- Carries a glass code disc on the tail of a motor shaft, at up to 4500 rpm.
- Datum: the hub's front face, which presses a shim of 21 mm outside diameter against the bearing's inner ring.
- Shaft tail: 14.99 mm across, reaching 5.5 mm past the datum, with a central M4 thread.
- A 2.5 mm dowel stands 2 mm out of the tail's end, 5.3 mm off the axis; it sets the angle.
- Disc: 38 mm across, 11 mm bore, 1 mm thick, front face at 12.1 mm. It is centred by its own track, then bonded.
- A fixed glass plate stands 0.5 mm in front of the disc. The shaft can shift 0.17 mm forward, and more after a blow; the glass must not touch.
- The fixed bracket ends at 2.0 mm, with a 22 mm hole. A holder with a 26 mm hole is fitted over the hub later.
- 60,000 a year.

The hub must clamp the bearing, not the shaft's end. Its bore is 6 mm deep on a tail 5.5 mm long, so the M4 screw pulls the front face hard onto the shim with 0.5 mm to spare inside.

I turn it from 6061-T6 bar: light, and quick to cut. The body is 19.5 mm across and passes the bracket's hole. A collar 25 mm across starts at 2.3 mm. It meets the bracket after 0.3 mm of travel, beyond the normal 0.17 mm but short of the 0.5 mm at the glass. It still passes through the holder's 26 mm hole.

The disc's spigot is 10.4 mm, which leaves 0.3 mm all round for centring by the track.

A 2.5 mm web carries the screw's head, sunk in a 7.6 mm bore so that nothing stands above the disc. The dowel enters a 2.6 mm blind hole in that web.

CAD program (CadQuery, mm):

```python
"""Encoder hub."""

import cadquery as cq

BRACKET_REAR = 86
CLEAR_M4 = 4.5
DOWEL_D = 2.5
DOWEL_SLIP = DOWEL_D + 0.1
HUB_DOWEL_AT = (0, 5.3)
HUB_DOWEL_OUT = 2
REAR_BEARING = (15, 32, 9, 20.4)  # clearance C3: it takes the thrust, and keeps some play on its tight journal
SHIM_T = 0.5
OPTICS_PILOT_END = 88.5
HUB_AT = BRACKET_REAR + SHIM_T
HUB_D, HUB_L = 19.5, 12.1
HUB_BORE_L, HUB_WEB = 6, 2.5
HUB_SCREW_BORE = 7.6
STOP_GAP = 0.3  # a full pull moves the shaft 0.17 at most; after a blow the collar meets the bracket before the glass meets the slit plate
STOP_D, STOP_T = 25, 1.5
DISC_BORE = 11
DISC_T = 1
DISC_ROOM = 0.3  # round the hub's spigot, to centre the disc by its track


def section(points):
    """A half section through the axis, from (diameter, z) corners."""
    return cq.Workplane("XZ").polyline([(d / 2, z) for d, z in points]).close()


STOP_AT = OPTICS_PILOT_END + STOP_GAP - HUB_AT
HUB_SEAT, HUB_END = DISC_BORE - 2 * DISC_ROOM, HUB_L + DISC_T
HUB_OUTSIDE = [(HUB_D - 0.6, 0), (HUB_D, 0.3), (HUB_D, STOP_AT), (STOP_D, STOP_AT), (STOP_D, STOP_AT + STOP_T), (HUB_D, STOP_AT + STOP_T), (HUB_D, HUB_L), (HUB_SEAT, HUB_L), (HUB_SEAT, HUB_END - 0.3), (HUB_SEAT - 0.6, HUB_END)]
HUB_BORE = [(REAR_BEARING[0] + 0.6, 0), (REAR_BEARING[0], 0.3), (REAR_BEARING[0], HUB_BORE_L), (CLEAR_M4, HUB_BORE_L)]

seat = HUB_BORE_L + HUB_WEB
hub = section([*HUB_OUTSIDE, (HUB_SCREW_BORE, HUB_END), (HUB_SCREW_BORE, seat), (CLEAR_M4, seat), *HUB_BORE[::-1]]).revolve(360, (0, 0), (0, 1))
dowel_hole = cq.Workplane("XY", origin=(*HUB_DOWEL_AT, HUB_BORE_L)).circle(DOWEL_SLIP / 2).extrude(HUB_DOWEL_OUT)

result = hub.cut(dowel_hole)
```
